- The front wheels of a 3 t carrier sit on a rocking plate. This shaft is fixed on top of that plate and carries the vehicle's front end.
- Datum: shaft axis, and the middle of its length.
- Mounting face: flat steel, 25 mm below the axis, 226 mm long under the shaft. Four M16 threads begin 15 mm below it, on the centre line, at ±30 and ±90.
- Two spherical plain bearings, 35 bore and 25 wide at the inner ring, centred at ±145. They sit in fixed brackets, and the shaft must stay centred between them.
- Load: 14.6 kN on each bearing, plus driving and braking forces along and across.
- Motion: ±0.9°, all day.
- Room: 60 mm above the axis, 70 to each side.
- 40 a year, dry hall.

The axis stands 25 mm above a flat face, which suggests 50 mm square bar: it lies on the plate without a cradle and can't roll. C45 bright bar needs no milling on its faces.

Both ends are turned to 34.98 for the bearings. The shoulders left by the square, 265 apart, meet the inner rings and keep the shaft centred against forces along it. A journal is loaded 12.5 mm from its shoulder: 14.6 kN × 12.5 mm = 183 N m, or 43 MPa in 35 mm.

The bearing's middle lies 32 mm past the end of the mounting face. That makes 0.47 kN m there, and 22 MPa in the square.

Four 17.5 mm holes go straight through for M16 screws. Their heads end 41 mm above the axis, inside the 60 allowed. Blackening leaves the journals' size alone.

The part in CadQuery (millimetres):

```python
"""Pivot shaft. Along z, with +y up."""

import cadquery as cq

PIVOT_BAR = 50
PIVOT_SCREW_Y = (-90, -30, 30, 90)
PIVOT_Y = 135
PIVOT_BORE = 35
PIVOT_INNER_W = 25
PIVOT_OUTER_W = 20
CLEAR = {3: 3.4, 4: 4.5, 5: 5.5, 6: 6.6, 8: 9, 10: 11, 12: 13.5, 16: 17.5, 20: 22, 24: 26}

PIVOT_SCREWS = [(0, y) for y in PIVOT_SCREW_Y]
PIVOT_MIDDLE = PIVOT_Y + PIVOT_OUTER_W / 2
PIVOT_SHOULDER, PIVOT_END, PIVOT_JOURNAL = PIVOT_MIDDLE - PIVOT_INNER_W / 2, PIVOT_MIDDLE + PIVOT_INNER_W / 2 + 1, PIVOT_BORE - 0.02

shaft = (
    cq.Workplane("XY")
    .circle(PIVOT_JOURNAL / 2)
    .extrude(PIVOT_END, both=True)
    .edges("<Z or >Z")
    .chamfer(1)
    .union(cq.Workplane("XY").box(PIVOT_BAR, PIVOT_BAR, 2 * PIVOT_SHOULDER))
)
screw_holes = (
    cq.Workplane("XZ")
    .pushPoints(PIVOT_SCREWS)
    .circle(CLEAR[16] / 2)
    .extrude(PIVOT_BAR, both=True)
)

result = shaft.cut(screw_holes)
```
